A water-cooled copper table, 100 mm across, stands in a vacuum chamber at up to 2.3 kV, and this part must insulate it from the earthed baseplate and give its seals a seat. The table's 20 mm stalk passes a 26 mm hole in the 13 mm plate and then an insulating washer, 26 mm in bore and 14 high, under which a disc spring pulls the table down with 880 N. O-rings of 30 x 2 lie in grooves from 30 to 35.4 mm diameter in the plate's top and in the table's underside; the space between these two faces must stay free of glow in argon at 0.1 to 0.3 mbar, for which a gap of 2 mm is right; the table stays below 40 °C, and 200 coaters are built a year.

PTFE insulates well and suits the vacuum, but it creeps under load, so the clamping force needs a broad seat. A 60 mm flange offers about 1980 mm2 between hole, groove and rim: 880 / 1980 = 0.44 MPa.

The flange is 2 mm thick and so sets the dark gap under the table. Both its sides are faced flat, because an O-ring seals on each.

Below it a spigot of 25.8 mm, bored 20.2, lines the plate's hole. Its wall of 2.8 mm sees 2.3 / 2.8 = 0.8 kV/mm. The spigot is 26 mm long and runs 13 mm into the washer; if it ended with the plate, only 3 mm of air would part the live stalk from the plate's lower edge. It stops 1 mm short of the washer's far end, so the spring presses on the washer and never on the thin spigot.

The bush is turned from rod, which needs no mould.

The part in build123d (millimetres):

```python
"""Table bush."""

from build123d import *

BASE_T = 13
TABLE_LIFT = 2
TABLE_HOLE = 26
STALK_D = 20
TABLE_WASHER_T = 14


def turned(*points):
    """The half section (radius, z) of a round piece."""
    with BuildSketch(Plane.XZ) as section:
        Polygon(*points, align=None)
    return section.sketch


flange = 60
thick = TABLE_LIFT
outside = TABLE_HOLE - 0.2
length = BASE_T + TABLE_WASHER_T - 1
bore = STALK_D + 0.2

with BuildPart() as part:
    revolve(turned((bore / 2, -length), (outside / 2 - 0.3, -length), (outside / 2, 0.3 - length), (outside / 2, 0), (flange / 2, 0), (flange / 2, thick), (bore / 2, thick)))

result = part.part
```
